Inside each transformer terminal, one conductor must join a screw clamp, a push-on tab and the winding's leads. Datum: the screw axis and the top of the support rail; the wire enters from the front.

1. Clamp: an M3 screw tip presses from above, and the wire is squeezed against the underside at datum height, up to 5.3 mm in front. The clamp moves down to 4.3 mm, and its guard in front to 6.6 mm. Its cage, 3.6 mm wide inside, passes round the conductor from 2.5 mm in front to 2.5 mm behind.
2. Tab: 6.3 x 0.8 mm, 8 mm long, upright, centred 9.4 mm behind and, seen from the front, 0.9 mm to the left, starting 3.5 mm up.
3. Leads: up to two 1.32 mm wires, hand soldered below the clamp, with the joint open from the side.
4. Rail: 11 to 13 mm behind, top at datum height. It must take the push when a receptacle goes on.
5. Housing: 5.9 mm wide inside, up to 8.2 mm behind; from there to the rail only a slot 1.5 mm wide is free, just left of the axis. A wall 2.65 to 4 mm behind, its top at datum height, helps the rail to carry the conductor.
6. Current: 4.8 A.
7. 220,000 a year.

The tab fixes the thickness, so the whole conductor is one 0.8 mm brass strip, stamped in a progressive die and tinned for soldering. It needs a single bend, with an inside radius of 0.8 mm: an upright plate carries the tab and the solder eye, and a level leg 3.2 mm wide runs forward under the screw.

From the tab a tail drops in front of the rail, then turns forward to the eye, 9.8 mm down. The eye's upper edge, 7.1 mm down, is just below the guard's lowest point. The eye's 3 mm hole takes two 1.32 mm wires side by side. The tail is the narrowest place at 1.95 x 0.8 mm, or 1.56 mm², and carries 4.8 A at 3.1 A/mm².

Behind the tail, a heel reaches 0.8 mm over the rail's top. When a receptacle is pushed on, the force comes down 1.6 mm in front of the rail, so the heel alone would let the bar tip forward. The housing's wall under the level leg stops that: the rail takes (9.4 - 4) / (11 - 4), or 77% of the force, the wall takes the rest, and the soldered leads are spared.

CAD program (OpenSCAD, mm):

```openscad
// Current bar. One strip joins the screw clamp, the push-on tab and the winding's solder eye

$fn = 96;
eps = 0.01;

ROOM_W = 5.9;
PLAY = 0.1;
SHAFT_Y = 9.4;
THROAT_Y = -5.5;
CAGE_D = 5;

// flat tab 6.3 x 0.8, DIN 46244; no coined bevel
TAB_W = 6.3;
TAB_T = 0.8;
TAB_L = 8;
TAB_HOLE = 1.65;
TAB_LEAD = 0.9;

TAB_X = -1.3;
TAB_Z = 3.5;
BAR_R = 0.8;
BAR_W = 3.2;
KNEE = [5.15, 8];
RELIEF = 0.85;

TAIL_Y = 10.8;
TAIL_W = 2;
BAR_HEEL = 11.8;
EYE = [-0.3, -9.8];
EYE_W = 5.4;
EYE_D = 3;
PUNCH_R = 0.4;
CHAMBER_Y = CAGE_D / 2 + 1.5 * PLAY;

knee_x = TAB_X + TAB_T + BAR_R;
knee_z = TAB_T + BAR_R;
side = ROOM_W / 2 - 1.5 * PLAY;
edge = SHAFT_Y + TAB_W / 2;
tail = KNEE[1] + RELIEF;
neck = KNEE[0] - RELIEF;
tip = THROAT_Y + 2 * PLAY;

// Corners of a flat tab that stands on (y, z), from +y round to -y.
function blade(y, z) = [
    [y + TAB_W / 2, z],
    [y + TAB_W / 2, z + TAB_L - TAB_LEAD],
    [y + TAB_W / 2 - TAB_LEAD, z + TAB_L],
    [y - TAB_W / 2 + TAB_LEAD, z + TAB_L],
    [y - TAB_W / 2, z + TAB_L - TAB_LEAD],
    [y - TAB_W / 2, z]
];

upper = [[EYE_W / 2, TAIL_W / 2], [EYE_W / 2, EYE_W / 2], [-EYE_W / 2, EYE_W / 2]];
eye = concat(
    [for (p = upper) EYE + p],
    [for (i = [2:-1:0]) EYE + [upper[i][0], -upper[i][1]]]
);
tab = blade(SHAFT_Y, TAB_Z);

// The upright plate (y, z), with tab and solder eye.
// the tail brings the eye forward, clear of all plastic; the heel bears on the rail when a receptacle is pushed on
plate = concat(
    [[KNEE[1], knee_z], [tail, knee_z], [tail, eye[0][1]]],
    eye,
    [[TAIL_Y, eye[5][1]], [TAIL_Y, 0], [BAR_HEEL, 0], [edge, edge - BAR_HEEL]],
    [for (i = [1:5]) tab[i]],
    [[KNEE[0], TAB_Z], [KNEE[0], knee_z]]
);

// The level contact leg (x, y).
leg = [
    [knee_x, KNEE[0]], [knee_x, neck], [-BAR_W / 2, neck], [-BAR_W / 2, tip],
    [BAR_W / 2, tip], [BAR_W / 2, CHAMBER_Y], [side, CHAMBER_Y], [side, KNEE[1]], [knee_x, KNEE[1]]
];

// The plate's corners that keep no radius: at the bend, and where the heel meets the rail.
function sharp(p) = abs(p[1] - knee_z) < 0.01 || abs(p[1]) < 0.01;

BAR_HOLES = [[[SHAFT_Y, TAB_Z + TAB_L / 2], TAB_HOLE], [EYE, EYE_D]];

// Arc of radius r in the corner p between its neighbours a and b.
function corner_arc(a, p, b, r, steps = 24) =
    let (
        u = (a - p) / norm(a - p),
        v = (b - p) / norm(b - p),
        half = acos(u * v) / 2,
        c = p + (u + v) / norm(u + v) * r / sin(half),
        from = p + u * r / tan(half) - c,
        start = atan2(from[1], from[0]),
        sweep = -sign(cross(u, v)) * (180 - 2 * half)
    )
    [for (i = [0:steps]) c + r * [cos(start + sweep * i / steps), sin(start + sweep * i / steps)]];

// Outline with radius r in every corner that isn't marked in keep.
function rounded(points, keep, r) =
    let (n = len(points))
    [for (i = [0:n - 1])
        each keep[i] ? [points[i]]
                     : corner_arc(points[(i + n - 1) % n], points[i], points[(i + 1) % n], r)];

module upright() {
    translate([TAB_X, 0, 0])
        rotate([90, 0, 90])
            linear_extrude(TAB_T)
                difference() {
                    polygon(rounded(plate, [for (p = plate) sharp(p)], PUNCH_R));
                    for (hole = BAR_HOLES)
                        translate(hole[0]) circle(d = hole[1]);
                }
}

// Quarter bend, with short straight ends that reach into the plate and the leg.
module bend() {
    outer = BAR_R + TAB_T;
    translate([knee_x, KNEE[1], knee_z])
        rotate([90, 0, 0])
            linear_extrude(KNEE[1] - KNEE[0])
                union() {
                    intersection() {
                        difference() {
                            circle(outer);
                            circle(BAR_R);
                        }
                        translate([-2 * outer, -2 * outer]) square(2 * outer);
                    }
                    translate([-outer, -eps / 10]) square([TAB_T, eps]);
                    translate([-eps / 10, -outer]) square([eps, TAB_T]);
                }
}

module level() {
    linear_extrude(TAB_T)
        polygon(rounded(leg, [for (p = leg) abs(p[0] - knee_x) < 0.01], PUNCH_R));
}

union() {
    upright();
    bend();
    level();
}
```
